A slip clutch on a motor shaft clamps a toothed brake wheel between two friction linings. This part sits between a three-crested wave spring, which pushes with up to 140 N, and one lining, 26 outside and 20.5 inside, that is bonded to it. It must turn with the hub, so that the spring never rubs, and follow the lining as it wears. The hub is Ø19.96 on a Ø17 shaft, with a slot 3 mm wide right across it; the slot ends 0.9 mm beyond the spring's crests. A fixed bore of Ø33 surrounds everything. The clutch slips at 1.1 N m, half of it through this part. It runs dry. Fourteen go into each machine, 7,000 a year.

Three crests press on a lining that wants even pressure, and the part has to slide while it carries torque. A flat, hard washer with two inward tabs does the second, but the first only in part. Under an even 140 N it would bow 1.92 × 24.3⁴ / (384 × 206,000 × 0.030) = 0.28 mm between two crests, and about half of that with the lining bonded on, while the lining yields only by microns. So most of the load stays within a few millimetres of each crest. The slip torque hardly suffers, since friction goes by force and not by area, but the lining wears there first and the spring slackens with it: run each clutch in before its torque is set. I laser-cut it from hardened spring steel strip, so there is no heat treatment afterwards to warp it, then tumble and phosphate it.

The outside is 26 mm, like the lining. The bore is 20.25, free on the hub. The tabs are 2.75 wide in the 3 mm slot and reach in to radius 8.75, a quarter of a millimetre off the shaft. Each carries 0.55 / (2 × 0.0094) = 29 N, which is 21 MPa of shear across its 2.75 × 0.5 mm root.

At 0.5 mm thick, the plate can still move 0.4 mm toward the wheel before the slot ends, and that is its allowance for wear.

The model, in build123d:

```python
"""Pressure plate. Turns with the hub, so that the spring lies still against it and only the wheel slips."""

from build123d import *

JOURNAL_D = 17
BRAKE_PLAY = 0.25
CLUTCH_D = 20
LINING_D = 26
PRESSURE_PLATE_T = 0.5
KEYWAY_W = 3


def pressure_plate_outline():
    with BuildSketch() as plate:
        Circle(LINING_D / 2)
        with BuildSketch(mode=Mode.SUBTRACT):
            Circle((CLUTCH_D + BRAKE_PLAY) / 2)
            with PolarLocations(JOURNAL_D / 2 + BRAKE_PLAY, 2):
                Rectangle(KEYWAY_W, KEYWAY_W - BRAKE_PLAY, align=(Align.MIN, Align.CENTER), mode=Mode.SUBTRACT)
    return plate.sketch


with BuildPart() as plate:
    extrude(pressure_plate_outline(), amount=PRESSURE_PLATE_T)

result = plate.part
```
